A pump rotor weighing 94 N floats in magnetic bearings at 27,000 rpm, and this core joins its pieces. Distances run down from the face under the aluminium bell, whose 24 mm bore and balance plate need 19 mm above it, with six M6 screws on 42: a touchdown bearing of 45 bore spans 20 to 32, a laminated target of 31 bore 40 to 104, the motor magnet between two rings, all of 30 bore, 104 to 160, a second target of 29 bore 160 to 200, a bearing pair of 20 bore 206 to 224, and a thrust disc of 16 bore 224.2 to 252.5, held by an M12 x 1 nut. Without power the shaft must land on the dry bearings after 0.15 mm sideways or 0.2 mm axially; it may reach 120 °C; its top end always stands in the process gas, with chlorine, fluorine and hydrogen bromide, and the rest meets them if the purge fails; 500 are made yearly.

Landing at full speed on dry bearings calls for hard journals, so the shaft is C45 steel: turned, induction hardened, ground between centres in both ends so that all seats share one axis, and nickel plated.

The journals are 44.7 and 19.7 mm, 0.15 mm clear of their bearings all round. The lower one is 18.4 mm long for an 18 mm pair. Its upper shoulder and the thrust disc's hub therefore stop the shaft after 0.2 mm either way.

The seats for targets, rings and magnet step from 31.03 through 29.95 to 29.03 mm. Pieces slid on from below pass freely until they reach their own seat, so a hot target has only its own length of tight seat to pass.

The bell's spigot is 24.08 mm, 0.08 tight. Heating by 100 K loosens aluminium on steel by 24 × 100 × 10.5 × 10⁻⁶ = 0.025 mm, and the rest is kept for growth at speed. A flange 58 mm across and 16 thick holds the M6 threads, 11.2 deep.

The spigot and the thrust disc's seat each end in a run-out groove 2 mm wide and 0.3 deep, and the upper target's seat in a larger one. A grinding wheel cannot cut a square corner: the radius it leaves would hold the sharp-edged bores of bell and disc off their faces by most of its own size. Above its groove the spigot still gives the bell 13 mm of tight seat.

The model, in CadQuery:

```python
"""Shaft, upright as in the pump: z runs up from the floor, and the face under the bell lies at WEB_Z."""

from math import radians, tan
import cadquery as cq

PITCH = {3: 0.5, 4: 0.7, 5: 0.8, 6: 1, 8: 1.25, 10: 1.5, 12: 1.75}
SHRINK = 0.015
SPIN_SHRINK = 0.04
FIT = 0.005
GLUE_GAP = 0.025

WEB_Z = 305
WEB_T = 15
SPIGOT_R = 12
HEAD_R = 29
HEAD_T = 16
BALANCE_T = 4
ROTOR_SCREWS, LOCK_WASHER = (6, 30, 21, 6), (3.25, 5.4, 1.8)  # screws: m, length, r, count
CORE_R = 15
SEAT_STEP = 0.5
LEAD_IN = 1.5
CENTRE_DEPTH = 2.5
COVE_R = 1
RUNOUT_W, RUNOUT_DEPTH = 2, 0.3  # grooves for the grinding wheel, where bell and thrust disc seat
HEAD_FILLET_R = 1.5
AXIAL_GAP = 0.5
TOUCH_GAP = 0.15
TOUCH_END = 0.2
DISC_T = 8
DISC_BORE_R = 8
DISC_HUB_R = 12
NUT_M = 12
NUT_PITCH = 1
STUD_L = 12
STUD_RELIEF = 3
COLUMN_Z = 88
MOTOR_H = 30
MOTOR_Z = 158
DISTANCE_H, TARGET_H = 13, (40, 64)
TARGET_Z = [MOTOR_Z - DISTANCE_H - TARGET_H[0], MOTOR_Z + MOTOR_H + DISTANCE_H]
UPPER_BEARING, LOWER_BEARING = (45, 68, 12), (20, 37, 9)  # sizes 71909 and 71904
SHIM = (13, 18.5, 1)
FOOT_T = 8
YOKE_H = 19
YOKE_TOP = COLUMN_Z - FOOT_T
YOKE_Z = YOKE_TOP - YOKE_H
DISC_Z = YOKE_Z - AXIAL_GAP - DISC_T


def tap_depths(m, thread):
    """Depth of the full thread and of the core drill's full diameter."""
    return thread, thread + 2 * PITCH[m]


def turned(points):
    """A turned piece from its half section, given as (r, z) points."""
    return cq.Workplane("XZ").polyline(points).close().revolve(360, (0, 0, 0), (0, 1, 0))


def straight(r, z0, z1):
    return [(r, z0), (r, z1)]


def blind_hole(d, depth):
    """Profile of a drilled hole under z = 0."""
    return [(0, -depth - 0.3 * d), (d / 2, -depth)]


def tapped_hole(m, thread):
    """A blind tapped hole under z = 0, to be subtracted."""
    core, (thread, drilled) = m - PITCH[m], tap_depths(m, thread)
    return turned(blind_hole(core, drilled) + [(core / 2, -thread), (m / 2, -thread), (m / 2, 0), (0, 0)])


def thread_for(m, length, grip):
    """Thread depth for screws that pass through so much."""
    return length - grip + 2 * PITCH[m]


def fillet_circle(body, r, z, radius):
    """Fillet the circular edge of radius r at height z."""
    return (
        body.edges("%CIRCLE")
        .filter(lambda e: abs(e.radius() - r) < 1e-4 and abs(e.Center().z - z) < 1e-4)
        .fillet(radius)
    )


PAIR_Z = YOKE_TOP + SHIM[2]
PAIR_TOP = PAIR_Z + 2 * LOWER_BEARING[2]
SHAFT_Z, DISC_TOP, LANDING_Z, SHOULDER_SEAT_Z = DISC_Z - STUD_L, PAIR_Z - TOUCH_END, PAIR_TOP + TOUCH_END, TARGET_Z[1] + TARGET_H[1]
SHAFT_TOP, CENTRE_R = WEB_Z + WEB_T + BALANCE_T, CENTRE_DEPTH * tan(radians(30))
LOWER_JOURNAL_R, UPPER_JOURNAL_R = LOWER_BEARING[0] / 2 - TOUCH_GAP, UPPER_BEARING[0] / 2 - TOUCH_GAP
TARGET_BORE_R = (CORE_R - SEAT_STEP, CORE_R + SEAT_STEP)  # the seats are stepped, so a hot target slides only its own length
COVE = straight(TARGET_BORE_R[1] - 1.2 * COVE_R, SHOULDER_SEAT_Z - STUD_RELIEF, SHOULDER_SEAT_Z)  # run-out for the grinding wheel
STUD_ROOT_R = NUT_M / 2 - 0.75 * NUT_PITCH
SHAFT_OUTSIDE = (
    [(STUD_ROOT_R, SHAFT_Z)]
    + straight(NUT_M / 2, SHAFT_Z + 0.75 * NUT_PITCH, DISC_Z)
    + straight(STUD_ROOT_R, DISC_Z, DISC_Z + STUD_RELIEF)
    + straight(DISC_BORE_R - FIT, DISC_Z + STUD_RELIEF, DISC_TOP - RUNOUT_W)
    + straight(DISC_BORE_R - FIT - RUNOUT_DEPTH, DISC_TOP - RUNOUT_W, DISC_TOP)
    + straight(LOWER_JOURNAL_R, DISC_TOP, LANDING_Z)
    + straight(DISC_HUB_R, LANDING_Z, TARGET_Z[0])
    + [(TARGET_BORE_R[0] - SEAT_STEP, TARGET_Z[0])]
    + straight(TARGET_BORE_R[0] + SHRINK, TARGET_Z[0] + LEAD_IN, MOTOR_Z - DISTANCE_H)
    + straight(CORE_R - GLUE_GAP, MOTOR_Z - DISTANCE_H + LEAD_IN, TARGET_Z[1])
    + straight(TARGET_BORE_R[1] + SHRINK, TARGET_Z[1] + LEAD_IN, COVE[0][1])
    + COVE
    + straight(UPPER_JOURNAL_R, SHOULDER_SEAT_Z, WEB_Z - HEAD_T)
    + straight(HEAD_R, WEB_Z - HEAD_T, WEB_Z)
    + straight(SPIGOT_R + SPIN_SHRINK - RUNOUT_DEPTH, WEB_Z, WEB_Z + RUNOUT_W)
    + straight(SPIGOT_R + SPIN_SHRINK, WEB_Z + RUNOUT_W, SHAFT_TOP - 1)
    + [(SPIGOT_R - 1, SHAFT_TOP)]
)
CENTRES = [(CENTRE_R, SHAFT_TOP), (0, SHAFT_TOP - CENTRE_DEPTH), (0, SHAFT_Z + CENTRE_DEPTH), (CENTRE_R, SHAFT_Z)]
SCREW_M, SCREW_L, SCREW_RING_R, SCREW_COUNT = ROTOR_SCREWS
ROTOR_THREAD = thread_for(SCREW_M, SCREW_L, WEB_T + BALANCE_T + LOCK_WASHER[2])

shaft = turned(SHAFT_OUTSIDE + CENTRES)
for r, z in COVE:
    shaft = fillet_circle(shaft, r, z, COVE_R)
shaft = fillet_circle(shaft, UPPER_JOURNAL_R, WEB_Z - HEAD_T, HEAD_FILLET_R)

hole = tapped_hole(SCREW_M, ROTOR_THREAD).val()
holes = (
    cq.Workplane("XY", origin=(0, 0, WEB_Z))
    .polarArray(SCREW_RING_R, -90, 360, SCREW_COUNT)
    .eachpoint(lambda loc: hole.moved(loc))
)

result = shaft.cut(holes)
```
